End plate for a light sheet arm on the upper frame of a motion platform. It is screwed flat against a 25 mm spacer, and through that to a joint block. Origin: the axis of the joint's axle; X outward from the platform, Z up.

Four M10 × 55 screws with 16 mm heads sit at X −60 and 65, Z −22 and 55, and should reach 20 mm into the block. The arm, 6 mm sheet, is welded to the outer face from X −24 to 90, at Z 5 to 11. The spacer covers X −105 to 90 and Z −55 to 110, with 20 mm radii at its lower corners; stay within it.

The arm's load is only 60 N. But the axle can push the spacer outward, with 13 kN at peak and up to 34 kN once in an overrun, and your plate holds it. Thirty a year.

The screw length settles the thickness: M10 × 60 screws on 4 mm washers, for which the reasons follow below, leave 60 − 4 − 25 − 20 = 11 mm at most, and I take 10 mm sheet. I laser cut the plate from 5052-H32, because the arm is welded to it and nothing on it needs machining.

It runs from X −85 to 90 and from Z −55 to 90. The outer and lower edges are flush with the spacer and repeat its 20 mm corners. At the top and inner edges it stops 20 mm short, with the screws still 25 mm or more from every edge.

The four holes are 12 mm, 2 mm over the screws, so a welded arm with an end plate at each tip can still be lined up with both corners. The price is a narrow seat: a bare 16 mm head would bear on only 88 mm². The lower screws are nearer the axle, and an overrun asks up to 13 kN of each. I would tighten to about 14 kN, which under a bare head presses the sheet with 159 MPa. That leaves no margin: 5052-H32 is only sure to bear about 160 MPa before it yields.

The weld passes between the screw rows, 19 mm from the nearest head. That is too near for a bare head: the heat softens the sheet for some 25 mm around, to a yield point of about 65 MPa, so the head would sink in and the screw would lose its clamping force. So each screw gets a hardened washer, 25 mm across and 4 mm thick with a 10.5 mm hole. It bears on 378 mm² and brings the pressure down to 37 MPa, which even the softened sheet can bear. The nearest washer ends 14.5 mm from the arm's sheet, which leaves room for the weld bead.

On these washers the M10 × 55 screws would reach only 16 mm into the block. I therefore ask the lead engineer to list M10 × 60 instead, which reach 60 − 4 − 10 − 25 = 21 mm, and to add the four washers for each plate.

The part in CadQuery (millimetres):

```python
"""Outrigger end, drawn flat: Y here is the brief's Z (up), and the thickness runs along Z."""

import cadquery as cq

HEAD_R = 820
PILLOW_IN = 715
PILLOW_OUT = 910
CHEEK_LOW = -55
CHEEK_R = 20
ROOF_Z = 110
END_T = 10
END_IN = 735
END_TOP = 90
END_SCREWS = [(x, z) for x in (-60, 65) for z in (-22, 55)]  # M10 x 60, each on a hardened washer 25 x 4


def cheek_outline(inner=PILLOW_IN, top=ROOF_Z, low=CHEEK_LOW, radius=CHEEK_R):
    """Side view of the plates that stand across a corner, about the gimbal's axle."""
    return (
        cq.Sketch()
        .push([((inner + PILLOW_OUT) / 2 - HEAD_R, (low + top) / 2)])
        .rect(PILLOW_OUT - inner, top - low)
        .reset()
        .vertices("<Y")
        .fillet(radius)
        .reset()
    )


plate = (
    cq.Workplane("XY")
    .placeSketch(cheek_outline(END_IN, END_TOP))
    .extrude(END_T)
    .faces(">Z")
    .workplane(origin=(0, 0, END_T))
    .pushPoints(END_SCREWS)
    .hole(2 * 6)
)

result = plate
```
